This part hinges the rear end of a hydraulic cylinder to a robot's column. Distances along the cylinder are from the pin's axis; sideways they are from the cylinder's axis.

- Barrel: 90 mm outside, its end face at 66 mm, with an inner thread M68x2 that is 32 mm deep.
- Spherical plain bearing: outer ring 62 mm across and 22 mm wide, centred on the cylinder's axis.
- Pin: 40 mm. It carries a collar 62 mm across whose face stands 24 mm to one side. On the other side a 48 mm washer lies from 14 to 20 mm.
- Pull: 34 kN at full lean of the arm, repeated all day; 51 kN if the cylinder reaches its relief pressure.
- The cylinder swings on the pin with the arm.
- Oily workshop air; 300 a year.

Eye and screwed plug can be one piece, which spares a weld in the line of pull. I turn it from C45 bar at the barrel's own 90 mm, so that the shoulder at 66 mm seats on the barrel's whole end face. The M68x2 thread is 23 mm long, behind a relief groove.

Two flats then bring the eye to 40 mm thickness. That leaves 4 mm to the pin's collar, and covers the 22 mm bearing ring with room on both sides. The 62 mm cross bore is made last, for a press fit.

The weakest section is beside the bore. Its two walls are 14 mm thick in the middle, and thinner toward the flats because the bar is round. Together they have about 1,000 mm². At 51 kN the mean stress is 51 MPa, which leaves room for the peaks at the bore's edge under daily load. Behind the bore 17 mm remain.

The part in OpenSCAD (millimetres):

```openscad
// Balancer eye.

$fn = 192;

BARREL_D = 90;
CYLINDER_THREAD = 68;
BARREL_FROM = 66;
EYE_HALF = 20;
EYE_NECK = 44;

start = -48;
neck_d = CYLINDER_THREAD - 4;
neck_end = BARREL_FROM + 5;
thread_end = BARREL_FROM + 28;
edge = 0.5;
bore_d = 62;

// The shaft, with a lead-in at both ends.
module shaft() {
    rotate_extrude()
        polygon([
            [0, start],
            [BARREL_D / 2 - edge, start],
            [BARREL_D / 2, start + edge],
            [BARREL_D / 2, BARREL_FROM],
            [neck_d / 2, BARREL_FROM],
            [neck_d / 2, neck_end],
            [CYLINDER_THREAD / 2, neck_end],
            [CYLINDER_THREAD / 2, thread_end - edge],
            [CYLINDER_THREAD / 2 - edge, thread_end],
            [0, thread_end]
        ]);
}

difference() {
    shaft();

    // Flats on both sides of the eye
    for (x = [-50, EYE_HALF])
        translate([x, -50, -50])
            cube([50 - EYE_HALF, 100, EYE_NECK + 50]);

    // Bore of the eye
    rotate([0, 90, 0])
        cylinder(d = bore_d, h = 50, center = true);
}
```
